Between the body of a small shaking toy and the solar panel on its back, something must carry the panel, stop it rattling and press it up against a tab at each end. Heights are from the body's rim and lengths from its front edge. The panel's flat underside is 0.5 mm up, give or take 0.4 mm. Below it, three cross ribs at 6.1, 9.65 and 13.2 mm and two rails joining them, all 1.1 mm wide, end 0.9 mm under the rim and offer 27 mm² in all. Four round posts, at 6 and 12 mm, leave 6.67 mm between them. Two solder beads near the panel's centre line end at 3.8 mm, and a loop of wire begins at 14.15 mm. The panel weighs 1.86 g and is shaken at about 43 m/s². A pupil may fit the piece by hand, without glue or tools, and 300,000 are used a year.

The gap is 1.4 mm but may be anything from 1.0 to 1.8 mm, so the piece has to be springy. Double-sided foam tape 2 mm thick is squeezed by 30% at the nominal gap, and by 10 to 50% over the whole range, so it always pushes the panel up. Its own adhesive fixes it to both sides without a glue bottle.

The load is small: 0.00186 kg × 43 m/s² = 0.08 N, or 0.003 MPa on 27 mm² of ribs and rails.

A plain rectangle cut on a steel-rule die is enough. At 6.5 mm wide it drops between the posts with under 0.1 mm a side, and they keep it from creeping sideways. At 9 mm long it covers all three ribs, stays clear of the solder beads and ends where the wire loop begins. The corners have a 0.5 mm radius.

The model, in build123d:

```python
"""Foam pad, before it is squeezed. Y runs along the body, and the origin is in the middle of the pad's underside: 9.65 mm behind the body's front edge and 0.9 mm under its rim."""

from build123d import *

PAD_W, PAD_L, PAD_T, PAD_CORNER_R = 6.5, 9, 2, 0.5  # it fits between the four front bosses, which hold it sideways

with BuildPart() as pad:
    with BuildSketch():
        RectangleRounded(PAD_W, PAD_L, PAD_CORNER_R)
    extrude(amount=PAD_T)

result = pad.part
```
